Two opposed jaws grip an 88.9 mm drill rod on a seabed drill, while its screwed joint is broken at 3 kNm. Design the jaw.

Measured from the drill axis, the end of its cylinder's rod stands at 122 mm when open, has an M12 thread, and moves 18 mm inward with 60 kN. Tools up to 96 mm must pass the open jaws with at least 10 mm to spare all round. The jaw slides between two plates 100 mm apart and two side bars 110.6 mm apart. Water, grit and rock flour are always present. Eight are needed a year.

Smooth steel would slip: at a friction of 0.15 the pair holds under 1 kNm. About 0.5 is needed, so the jaw has to bite. Its face is a 120° vee cut into square steps 8 mm apart, whose edges act as teeth. The vee also centres the rod.

Open, the nearest edge stands 58.6 mm from the axis, 10.6 clear of the largest tool. Closing, the edges 19 mm either side of the middle meet a new rod after 15.8 of the 18 mm. That leaves 2.2 mm for bite and wear. With the toothed face 2 mm further from the axis, only 0.2 mm would be left, and the pair would no longer grip a rod worn to 88.5 mm. The grip is still to be proved on worn rods.

The block is 110 × 99.4 mm, which leaves 0.3 mm a side in its guides. An M12 screw sits in a 20 mm counterbore, deep behind the teeth, so a worn jaw is unscrewed from the front once the clamp's lid is off. 42CrMo4 is sawn from bar, milled, hardened for the teeth, and nickel-plated against rust.

The model, in CadQuery:

```python
"""Clamp jaw. Its origin is the drill axis with the jaw open."""

import math
import cadquery as cq


def cos(a): return math.cos(math.radians(a))


def tan(a): return math.tan(math.radians(a))


CLEAR = {3: 3.4, 5: 5.5, 6: 6.6, 8: 9, 10: 11, 12: 13.5, 16: 17.5, 20: 22}
CLAMP_GAP = 100
CLAMP_OPEN = 58.25  # from the axis to the vee; its steps, in whole millimetres, clear a 96 mm tool by 10.6 and reach worn rods
CLAMP_JAW_W = 110
CLAMP_JAW_BACK = 122
JAW_ROOT, JAW_TEETH = CLAMP_OPEN / cos(30), range(11, 50, 8)  # the teeth lie on a vee of 120 degrees

JAW_SEAT = CLAMP_JAW_BACK - 33  # of its screw

h, tips = CLAMP_GAP - 0.6, [round(JAW_ROOT - y * tan(30)) for y in JAW_TEETH]
right = [p for y, floor, tip in zip(JAW_TEETH, [round(JAW_ROOT), *tips], tips) for p in ((floor, y), (tip, y))]
right += [(tips[-1], CLAMP_JAW_W / 2), (CLAMP_JAW_BACK, CLAMP_JAW_W / 2)]

jaw = (
    cq.Workplane("XY")
    .polyline(right + [(x, -y) for x, y in reversed(right)])
    .close()
    .extrude(h / 2, both=True)
    .cut(cq.Workplane("YZ").circle(CLEAR[12] / 2).extrude(CLAMP_JAW_BACK))
    .cut(cq.Workplane("YZ").circle(20 / 2).extrude(JAW_SEAT))
)

result = jaw
```
